Twelve loose rollers, each 2 mm in diameter and 1.9 long, form one row of a crossed-roller slide. Something has to space them and keep them together while the fitter slides the row in from the end.

- Neighbouring rollers are turned by 90°, at +45° and -45° to the vertical.
- They run in a square track, 2 mm across its flats, formed by two facing vees. The steel parts stand 0.8 mm apart.
- Above the rollers' axis there is 2.5 mm of room, below it 3 mm.
- Stops at both ends leave 48.0 mm for the row at the worst table position. The row must never be pinched.
- The more widely the rollers are spread, the better they carry tilting loads.
- -10 to 60 °C, damp air possible, light grease.
- 12,000 a year.

Twelve tilted pockets in a strip this small call for a mould, and 12,000 a year pays for one. PA6 is tough enough to let the rollers snap in.

The length settles the pitch. Damp and warm, the nylon grows about 2%. At 3.8 mm pitch the cage is 45.6 mm long and grows to about 46.5, so 1.5 mm stays free in the 48.0. At 4 mm pitch it would be 48 mm long and would jam.

A web 0.6 mm thick and 4.6 mm high runs in the gap between the steel parts and ties the spacers together. The spacers follow the square track with 0.15 mm of play on each face.

Each pocket cups its roller at 45° with 0.05 mm of clearance all round. Its mouth is 1.8 mm long, so lips overlap the 2 mm roller by 0.1 mm at each end. That holds it during assembly and still lets the moulding strip off its core.

The model, in build123d:

```python
"""Roller cage. A chain of spacers that ride in the track, tied by a web that runs in the gap between guide and rail.
Each pocket cups its roller at 45 degrees; the roller snaps in from the side, past the lips of the pocket's mouth."""

from build123d import *

ROLLER_D = 2
ROLLER_L = 1.9
ROLLER_PITCH = 3.8
ROLLERS = 12
CAGE_L = ROLLERS * ROLLER_PITCH  # stays free between the stops at the worst table position
CAGE_H, CAGE_WEB, CAGE_PLAY, CAGE_W = 4.6, 0.6, 0.15, 2
POCKET_PLAY, POCKET_MOUTH_L, POCKET_MOUTH_H, POCKET_MOUTH_R = 0.1, 1.8, 2.55, 0.7  # the mouths' lips overlap each roller by 0.1
ROLLER_PLACES = [((k - (ROLLERS - 1) / 2) * ROLLER_PITCH, 45 * (-1) ** k) for k in range(ROLLERS)]

with BuildPart() as cage:
    with BuildSketch(Plane.YZ):
        Rectangle(ROLLER_D - 2 * CAGE_PLAY, ROLLER_D - 2 * CAGE_PLAY, rotation=45)
        Rectangle(CAGE_W, CAGE_H, mode=Mode.INTERSECT)
        Rectangle(CAGE_WEB, CAGE_H)
    extrude(amount=CAGE_L / 2, both=True)
    with BuildSketch(Plane.XZ):
        with GridLocations(ROLLER_PITCH, 0, ROLLERS, 1):
            RectangleRounded(POCKET_MOUTH_L, POCKET_MOUTH_H, POCKET_MOUTH_R)
    extrude(amount=CAGE_W, both=True, mode=Mode.SUBTRACT)
    with Locations(*[Location((x, 0, 0), (lean, 0, 0)) for x, lean in ROLLER_PLACES]):
        Cylinder((ROLLER_D + POCKET_PLAY) / 2, ROLLER_L + POCKET_PLAY, mode=Mode.SUBTRACT)

result = cage.part
```
